On a four-spindle screwdriving head each driver rides on its own vertical guide. This bar joins an outermost driver to its guide block, once at the left end and once at the right, 120 a year. From the guide's centre, the driver must be settable from 5 mm inward to 35 mm outward; the next bar's space begins 40 mm inward. The guide block has M3 threads on a 20 x 20 mm square. The driver's clamp is 52 mm wide, with M4 screws 43 mm apart at the bar's mid-height, a nut strip of 54 x 7.6 x 4 mm behind, and a tongue 4.95 mm wide and 1.5 mm high, 12 mm below them. A spring block stands on the bar's top edge, 21 mm above mid-height, with M4 screws 17 mm either side of the guide's centre. It pushes down with up to 38 N and can pull up with 86 N.

The driver has to slide sideways yet stay upright, so the bar gets a slot for clamping and a separate groove for alignment.

The slot is 4.5 mm high and 99 mm long. Behind it a channel of 105 mm keeps the 54 mm nut strip from turning. That gives 10 mm of setting inward and 41 mm outward. The clamp's tongue runs in a groove 5 mm wide and 1.7 mm deep, so it can't bottom.

One part serves both ends of the head. Turned upside down, it is its own mirror image, so there are grooves 12 mm above and below the middle, and M4 threads in both long edges. Only one of each is used at a time.

It is milled from 6061 plate, 110 x 42 x 10 mm, and anodised. Inward it stops at 39.5 mm, clear of the next bar. In 10 mm of thickness the edge threads keep 3 mm on each side, and 1.3 mm where they pass behind a groove. The guide block's M3 heads are sunk 5 mm, so the clamp slides over them.

The part in CadQuery (millimetres):

```python
"""Outer slide bar. Tapped on both edges, so that it serves on the left and on the right."""

import cadquery as cq

SEAM = 0.5
BAR_T = 10
SPINDLE_PITCH = 80
FEED_GUIDE_HOLES = 20
FEED_SCREW_SUNK = 5
SLIDE_BAR_H = 42
OUTER_BAR_MORE = 31
T_NUT = (54, 7.6, 4)
BAR_GROOVES = 24
BAR_GROOVE_W = 5
TONGUE_H = 1.5
SPRING_BLOCK_SCREWS = 34
PITCH = {3: 0.5, 4: 0.7, 5: 0.8, 6: 1, 8: 1.25}
CLEARANCE = {3: 3.4, 4: 4.5, 5: 5.5, 6: 6.6, 8: 9}
COUNTERBORE = {3: 6.2, 4: 7.8, 5: 9.5, 6: 11, 8: 14}
DRILL_POINT = 0.3


def both(size):
    return -size / 2, size / 2


def tap(m, depth):
    """A blind tapped hole, drilled four pitches deeper than its thread."""
    d = m - PITCH[m]
    drilled = depth + 4 * PITCH[m]
    return (
        cq.Workplane("XZ")
        .polyline([
            (0, 0),
            (m / 2, 0),
            (m / 2, -depth),
            (d / 2, -depth),
            (d / 2, -drilled),
            (0, -drilled - DRILL_POINT * d),
        ])
        .close()
        .revolve(360, (0, 0), (0, 1))
    )


def pitch_slots(x, length):
    """Slots with a channel behind them for a nut strip: they set the spindles' pitch."""
    channel = T_NUT[2] + 0.5
    slot = cq.Workplane("XZ", origin=(x, 0, 0)).slot2D(length - 6, CLEARANCE[4]).extrude(-BAR_T)
    return slot.union(
        cq.Workplane("XZ", origin=(x, BAR_T - channel, 0))
        .rect(length, T_NUT[1] + 0.4)
        .extrude(-channel)
        .edges("|Y")
        .fillet(3.2)
    )


def slide_bar(more):
    """A bar that rides on a guide block and carries one driver; more is its extra length outward, along +X."""
    length = SPINDLE_PITCH - 2 * SEAM + more
    body = (
        cq.Workplane("XZ", origin=(more / 2, 0, 0))
        .rect(length, SLIDE_BAR_H)
        .extrude(-BAR_T)
        .cut(pitch_slots(more / 2, 74 + more))
    )
    grooves = (
        cq.Workplane("XZ", origin=(more / 2, 0, 0))
        .pushPoints([(0, z) for z in both(BAR_GROOVES)])
        .rect(length, BAR_GROOVE_W)
        .extrude(-(TONGUE_H + 0.2))
    )
    body = (
        body.cut(grooves)
        .copyWorkplane(cq.Workplane("XZ"))
        .rarray(FEED_GUIDE_HOLES, FEED_GUIDE_HOLES, 2, 2)
        .cboreHole(CLEARANCE[3], COUNTERBORE[3], FEED_SCREW_SUNK)
    )
    for x in both(SPRING_BLOCK_SCREWS):
        hole = tap(4, 11).translate((x, BAR_T / 2, SLIDE_BAR_H / 2))
        body = body.cut(hole).cut(hole.mirror("XY"))
    return body


result = slide_bar(OUTER_BAR_MORE)
```
